This is the magnet iron of a servo motor's holding brake: when its coil is fed, it must pull a 48 mm steel armature across 0.2 mm against 141 N of spring force. With z back from the pole face, it fills the 21.4 mm to the end shield's floor, inside a 48.2 mm seat and round a 12.4 mm shaft; the shield holds it by M2.5 screws at radius 21.75 (30, 150, 270 degrees) and a 2 mm dowel entering 2.5 mm at (21.5, 0), and an end plate is screwed on from the front at the same three places. It houses a coil spool of 25.1 x 37.6 x 17.4 mm with an arm 5 mm wide leaving at 90 degrees, and six springs, 3.2 mm across and 14.2 mm long, at radius 21.5 from 0 degrees on; 20,000 a year.

The body has to conduct flux, so it is mild steel, turned from bar and zinc plated, with its pole face ground.

The coil's groove runs from 25 to 38 mm and is 17.8 mm deep. It leaves an inner pole of 350 mm² round a 13.4 mm bore, and an outer pole of about 575 mm² after holes and slot. For 141 N these need 0.28 mWb, which is 0.8 T in the inner pole and about 1.0 T in the 3.6 mm back wall. The steel is far from saturated.

The outer pole is 5 mm wide, and the spring pockets run down its middle with 0.8 mm of wall on both sides. They are 14 mm deep, so the springs stand out by the air gap. A slot 6 mm wide and 3.5 mm deep lets the arm out through the rim.

The part in FreeCAD (millimetres):

```python
"""Brake body. Its pole face is z = 0."""

import FreeCAD as App
import Part
from FreeCAD import Vector
from math import cos, radians, sin

LEAD_IN = 0.5
PITCH = {2: 0.4, 2.5: 0.45, 3: 0.5, 5: 0.8}
DOWEL_SLIP = 2.05
DOWEL_ROOM = 0.5
DOWEL_L = 6
BRAKE_D = 48
BRAKE_BORE = 13.4
BRAKE_L = 21.4
COIL_GROOVE, BRAKE_THREAD = (25, 38, 17.8), 6.5
BRAKE_SCREW_R = 21.75
BRAKE_SCREW_ANGLE = 30
SPRINGS, SPRING_R, SPRING_POCKET, SPRING_DEPTH = 6, 21.5, 3.4, 14
LEAD_SLOT_W = 6
LEAD_SLOT_DEPTH = 3.5
SHIELD_WEB = 3.5
BRAKE_DOWEL_AT = (SPRING_R, 0)
UP, DOWN = Vector(0, 0, 1), Vector(0, 0, -1)


def polar(r, angle):
    return r * cos(radians(angle)), r * sin(radians(angle))


def round_about(r, count, first=0):
    return [polar(r, first + 360 * k / count) for k in range(count)]


BRAKE_SCREWS, SPRING_PLACES = round_about(BRAKE_SCREW_R, 3, BRAKE_SCREW_ANGLE), round_about(SPRING_R, SPRINGS)


def ring(bore, outside, width):
    return Part.makeCylinder(outside / 2, width).cut(Part.makeCylinder(bore / 2, width))


def core_drill(d):
    return round(d - PITCH[d], 2)


inner, outer, depth = COIL_GROOVE
body = ring(BRAKE_BORE, BRAKE_D, BRAKE_L)
top_edges = [e for e in body.Edges if e.CenterOfMass.z > BRAKE_L - 0.01]
body = body.makeChamfer(LEAD_IN, top_edges)
body = body.cut(ring(inner, outer, depth))

for x, y in SPRING_PLACES:
    body = body.cut(Part.makeCylinder(SPRING_POCKET / 2, SPRING_DEPTH, Vector(x, y, 0), UP))

for z, inward in ((0, UP), (BRAKE_L, DOWN)):
    for x, y in BRAKE_SCREWS:
        place = Vector(x, y, z)
        body = body.cut(Part.makeCylinder(2.5 / 2, BRAKE_THREAD, place, inward))
        body = body.cut(Part.makeCylinder(core_drill(2.5) / 2, BRAKE_THREAD + 3 * PITCH[2.5], place, inward))

slot_corner = Vector(-LEAD_SLOT_W / 2, (BRAKE_D + outer) / 4 - 8 / 2, 0)
body = body.cut(Part.makeBox(LEAD_SLOT_W, 8, LEAD_SLOT_DEPTH, slot_corner))

dowel_depth = DOWEL_L - SHIELD_WEB + DOWEL_ROOM
body = body.cut(Part.makeCylinder(DOWEL_SLIP / 2, dowel_depth, Vector(*BRAKE_DOWEL_AT, BRAKE_L), DOWN))

result = body.removeSplitter()
Part.show(result)
```
